The cylinder that tilts a glass-handling frame has an eye at each end. Each eye needs a pin that joins it to a pair of lugs.

From the eye's middle plane:

- Cylinder eye: 35 mm wide, bore 30.2 mm.
- Lugs: one each side, 15 mm thick, inner faces 18 mm from the plane, bores 30.2 mm.
- Each lug has an M8 set screw pointing at the pin, to stop it from turning.

At the relief valve's setting the cylinder pulls with 50 kN, and pushes with 67 kN if the frame is blocked. At every tilt one eye swings on its pin by a few degrees, the other by about 90°. The pin must go in from one side with the cylinder in place, and come out again in a hire depot with simple tools. It must not work loose sideways if the set screws do. We need 200 a year, two per machine.

Bending governs, not shear. Half the push, 33.7 kN, acts on a lever of about 17 mm between the lug's middle and the centre of half the eye. That is 0.56 kN·m, or about 213 MPa in a 30 mm pin. Shear is only 48 MPa. I choose 42CrMo4, which leaves a wide margin for shock and resists wear from the swinging eye.

The pin is turned in one piece. A head 40 mm across and 5 mm thick bears on one lug. The shank is 29.95 mm, an easy slide through all three bores. At the other end a groove takes a standard 30 mm circlip, so the pin stays in even with both set screws loose. The groove starts 0.8 mm beyond the lug and is 0.1 mm wider than the ring. That leaves 0.9 mm of end play, because the lugs are welded and their spacing varies. Chamfers of 1 mm lead the pin in.

The part in CadQuery (millimetres):

```python
"""Eye pin."""

import cadquery as cq

CLIP_PLAY = 0.8
CIRCLIPS = {20: (19, 1.3, 1.2, 4, 2.6), 25: (23.9, 1.3, 1.2, 4.4, 3), 30: (28.6, 1.6, 1.5, 5, 3.5), 40: (37.5, 1.85, 1.75, 6, 4.4), 65: (62, 2.65, 2.5, 7.8, 6.3)}  # DIN 471: groove, its width, ring, lug, back
LUG_X = 18
LUG_T = 15
CYLINDER_PIN = 30


def clip_groove(d, z, way=1):
    """The DIN 471 groove for a ring that bears at z and lies toward way."""
    bottom, width = CIRCLIPS[d][:2]
    return cq.Workplane("XY", origin=(0, 0, z)).circle(d).circle(bottom / 2).extrude(way * width)


LUG_OUTSIDE = LUG_X + LUG_T

head = cq.Workplane("XY", origin=(0, 0, -LUG_OUTSIDE - 5)).circle(40 / 2).extrude(5).edges().chamfer(1)
shank = (
    cq.Workplane("XY", origin=(0, 0, -LUG_OUTSIDE))
    .circle((CYLINDER_PIN - 0.05) / 2)
    .extrude(2 * LUG_OUTSIDE + 6)
    .faces(">Z")
    .edges()
    .chamfer(1)
)
pin = head.union(shank).cut(clip_groove(30, LUG_OUTSIDE + CLIP_PLAY))

result = pin
```
